Job: lift a quarter of a 71 g toy quadcopter, turning anticlockwise seen from above. Hover needs 0.174 N; full throttle should give 0.34 N at 7,500 rpm for no more than 3.6 mN m. A blocked rotor puts 6.6 mN m on the hub.

Heights are from the ground, on the rotor's axis. The drive sleeve has a shoulder at z = 40.9. From it rise a round spigot, 3.06 mm across and slightly tapered, to z = 47.2, and two opposite dogs, 2.6 mm wide and 4.0 mm across, to z = 42.3. A 1.4 x 6 mm screw with a 2.7 mm head goes down into the spigot; its head must seat at z = 49.

Neighbouring rotors stand 113 mm away. Guard spokes come to 53 mm from the axis at z = 48. Stay between z = 40 and 57. It will hit furniture, and parents replace it. Yearly need: 200,000.

Low hover power asks for a large diameter. At 97 mm the tips clear the spokes by about 4.5 mm and a neighbour's tips by 16 mm.

PP suits a blade that strikes furniture: it bends rather than snaps. It is injection moulded, gated under the hub.

The two blades are about 17 mm wide at their widest and 0.7 mm thick over the outer half, thickening toward the root. Their angle falls from 25 degrees at 11 mm radius to 16 degrees at 42 mm, since the outer blade moves faster. Camber is 4 %.

The 5.8 mm hub slips over the spigot. A notch 2.7 mm wide and 1.4 mm deep takes the dogs, so torque doesn't load the screw. The screw carries only the lift, through a 1.8 mm floor between spigot and head. Its head lies in a recess 2 mm deep.

CAD program (build123d, mm):

```python
"""Propeller CCW."""

import math
from bisect import bisect
from functools import cache
from itertools import accumulate
from build123d import *

DRAFT = 1
CLEAR_D = 1.6
SLEEVE_SPIGOT_D = 3
SLEEVE_TOP = 47.2
DOG_W = 2.6
DOG_HIGH = 1.3
HUB_D, HUB_FOOT, HUB_WAIST, HUB_TOP, HUB_SEAT, HUB_RECESS_D = 5.8, 41, 47.6, 51, 49, 3.8
CAMBER = 0.04
BLADE = ((1.6, 2, 49, -2, 45.8, 3), (4, 4.4, 49.6, -4.4, 44.8, 1.9), (7, 5.8, 50.2, -7, 43.8, 1.1), (11, 6.7, 50.7, -8.3, 43.7, 0.9), (21, 7.2, 51.2, -8.4, 44.7, 0.78),
         (30, 7.2, 51, -8, 45.5, 0.72), (42, 6.3, 50, -6.8, 46.2, 0.72), (46, 4.7, 49.3, -5.1, 46.7, 0.72), (47.9, 2.6, 48.7, -3, 47.3, 0.72), (48.5, 1, 48.3, -1.4, 47.7, 0.72))


def through(rows, x):
    """The values at x on smooth curves through rows (x, value, ...), which never overshoot them."""
    k = min(max(bisect([r[0] for r in rows], x) - 1, 0), len(rows) - 2)
    step = rows[k + 1][0] - rows[k][0]
    t, values = (x - rows[k][0]) / step, []
    for i in range(1, len(rows[0])):
        before, here, after = ((rows[j + 1][i] - rows[j][i]) / (rows[j + 1][0] - rows[j][0]) for j in (max(k - 1, 0), k, min(k + 1, len(rows) - 2)))
        m0, m1 = (2 * here * other / (here + other) if here * other > 0 else 0 for other in (before, after))
        values.append(rows[k][i] + (rows[k + 1][i] - rows[k][i]) * t * t * (3 - 2 * t) + step * t * (1 - t) * ((1 - t) * m0 - t * m1))
    return values


def evenly(points, count):
    """count points at equal steps along a chain of points."""
    run = [0, *accumulate(math.dist(a, b) for a, b in zip(points, points[1:]))]
    spots = [(min(bisect(run, s := run[-1] * k / (count - 1)), len(run) - 1), s) for k in range(count)]
    return [tuple(a + (b - a) * (s - run[i - 1]) / (run[i] - run[i - 1]) for a, b in zip(points[i - 1], points[i])) for i, s in spots]


def steps(a, b, count):
    return [a + (b - a) * k / (count - 1) for k in range(count)]


def peg(d, z0, z1, at=(0, 0), draft=DRAFT):
    """A round boss or core pin: d across at z0, narrowing toward z1 by draft."""
    plane, high = Plane((*at, z0), x_dir=(1, 0, 0), z_dir=(0, 0, z1 - z0)), abs(z1 - z0)
    return Solid.make_cone(d / 2, d / 2 - high * math.tan(math.radians(draft)), high, plane) if draft else Solid.make_cylinder(d / 2, high, plane)


def rib(xs, ys, z0, z1, draft=DRAFT):
    """A rib or a blade of steel: xs by ys at z0, narrowing toward z1 by draft."""
    (x0, x1), (y0, y1), lean = sorted(xs), sorted(ys), abs(z1 - z0) * math.tan(math.radians(draft))
    plane = Plane((x0, y0, z0) if z1 > z0 else (x1, y0, z0), x_dir=(1 if z1 > z0 else -1, 0, 0), z_dir=(0, -1, 0))
    return Solid.make_wedge(x1 - x0, abs(z1 - z0), y1 - y0, lean, lean, x1 - x0 - lean, y1 - y0 - lean, plane.offset(y0 - y1))


def blade_station(r):
    """Points of the mean line at radius r, from the trailing to the leading edge, each with half the blade's height there."""
    lead_y, lead_z, trail_y, trail_z, thick = through(BLADE, r)
    wide, high = lead_y - trail_y, lead_z - trail_z
    shares = [(1 - math.cos(a)) / 2 for a in steps(0, math.pi, 11)]
    return [(Vector(r, trail_y + wide * s, trail_z + high * s + 4 * CAMBER * wide * s * (1 - s)),
             thick / 2 * math.hypot(1, high / wide) * math.sqrt(1 - (2 * s - 1) ** 6) * (0.85 + 0.2 * s)) for s in shares]


BLADE_RADII = [r for r, _ in evenly([(r, through(BLADE, r)[2]) for r in steps(BLADE[0][0], BLADE[-1][0], 200)], 26)]


@cache
def propeller():
    """Anticlockwise from above. The notch under the hub takes the sleeve's dogs, which carry the torque; one screw carries the lift,
    and is locked by the grip of the thread that it has formed."""
    sections = []
    for r in BLADE_RADII:
        mean = blade_station(r)
        back, face = ([at + Vector(0, 0, side * half) for at, half in mean] for side in (1, -1))
        loop = face[5:] + back[-2:0:-1] + face[:5]
        sections.append(Wire([Edge.make_spline(loop, periodic=True, parameters=list(range(len(loop) + 1)))]))
    blade = Solid.make_loft(sections)
    with BuildPart() as prop:
        with BuildSketch(Plane.XZ):
            Polygon((0, HUB_FOOT), (HUB_D / 2 - 0.12, HUB_FOOT), (HUB_D / 2, HUB_WAIST), (HUB_D / 2 - 0.1, HUB_TOP), (0, HUB_TOP), align=None)
        revolve(axis=Axis.Z)
        fillet(prop.edges().sort_by(Axis.Z)[-1], 0.4)
        add([blade, Rot(0, 0, 180) * blade])
        add(peg(SLEEVE_SPIGOT_D + 0.15, HUB_FOOT, SLEEVE_TOP, draft=0.5), mode=Mode.SUBTRACT)
        add(rib((-(DOG_W + 0.1) / 2, (DOG_W + 0.1) / 2), (-HUB_D, HUB_D), HUB_FOOT, HUB_FOOT + DOG_HIGH + 0.1, 0.5), mode=Mode.SUBTRACT)
        add(peg(HUB_RECESS_D, HUB_TOP, HUB_SEAT, draft=3), mode=Mode.SUBTRACT)
        with Locations((0, 0, HUB_TOP)):
            Hole(CLEAR_D / 2, HUB_TOP - HUB_FOOT)
    return prop.part


result = propeller()
```
